This part surrounds the upright glass barrel of a hand dispenser, guides the sleeve that the user lifts, and takes the blow at its upper stop. Heights are from the pump block's shoulder, on which the part stands.

- Barrel: 30 mm outside, from 3 to 176.8 mm up. A 33.2 mm register on the block, 3 mm high, centres the part's foot.
- Hold-down: a ring, 37.3 mm inside, its underside 25 mm up, screws over a housing of 46.8 mm bore.
- Sleeve: its ring, 37.3 mm inside, rises 118.4 mm. A single lug inside passes 19.1 mm from the axis, and meets the stop about 22 mm off the axis.
- Stop: a flange with an M37 × 1.5 female thread, 7 mm long, its stop face 170.4 mm up. A 3 mm pin, 16.8 mm off the axis, reaches 2 mm below the thread's inner end to lock it.
- 60 N upwards at the stop.
- Steam at 121 °C.
- 5,000 a year.

The part is a long tube that carries 60 N from the stop at its top to the hold-down ring near its foot. It doesn't touch the liquid, so polypropylene will do, and that bears the steam. It is moulded between two halves round one long core.

- The outside is 37 mm and parallel, so the sleeve's ring runs with 0.15 mm of room all the way up. The halves open sideways, so no draft is needed there.
- The bore does need 0.5° for the core. It is 30.4 mm at the top, close round the glass, and 33.5 mm at the foot, where it fits over the register.
- The wall is thinnest where the jerk passes, just above the flange: 60 N/217 mm² = 0.3 MPa. The lug pushes on one side only, so the tube bends too: 60 N × 22 mm × 18.5 mm/33,400 mm⁴ = 0.7 MPa. Together that is 1 MPa, little for polypropylene, which yields at about 30 MPa.
- That flange, 45 mm across, is held down by the ring.
- The top 7 mm carries the M37 × 1.5 thread. Two notches there, 2.7 mm deep, take the locking pin.

The model, in build123d:

```python
"""Barrel cover."""

from math import pi, radians, tan
from build123d import *

DRAFT = 0.5
LEAN = tan(radians(DRAFT))
DRAW = 0.5
SHOULDER_Z = 292
RING_TOP = 319
SLIDER_Z = 339
BORE = 25.4
BARREL_D = 30
VOLUME = 60
STROKE = round(VOLUME * 1000 / (pi * BORE**2 / 4), 1)
COVER_D = 37
COVER_NECK = 7
LUG_RISE = 5
FLANGE_Z = SLIDER_Z + LUG_RISE + STROKE
COVER_H = FLANGE_Z + COVER_NECK - SHOULDER_Z
COVER_BORE = BARREL_D + 0.4
FLANGE_LID = 2
FLANGE_PIN_L = 4
PIN_D = 3
CUT = Mode.SUBTRACT


def outline(*corners, plane=Plane.XZ):
    """A face through corners (u, v), or (u, v, radius) where one is rounded."""
    with BuildSketch(plane) as sketch:
        Polygon(*[c[:2] for c in corners], align=None)
        for u, v, radius in (c for c in corners if len(c) == 3):
            fillet(sketch.vertices().sort_by_distance((u, v, 0))[0], radius)
    return sketch.sketch


r, bore, flange = COVER_D / 2, COVER_BORE / 2, RING_TOP - 2 - SHOULDER_Z
with BuildPart() as part:
    revolve(outline((bore + COVER_H * LEAN, 0), (r, 0), (r, flange - 2.8), (r + 4, flange - 2.5), (r + 4, flange - 0.3), (r, flange), (r, COVER_H), (bore, COVER_H)))
    with BuildSketch(Plane.YZ):  # notches for the stop flange's pin
        with Locations((0, COVER_H)):
            Rectangle(PIN_D, 2 * (FLANGE_PIN_L - FLANGE_LID + DRAW))
    extrude(amount=r, both=True, taper=-0.6, mode=CUT)

result = part.part
```
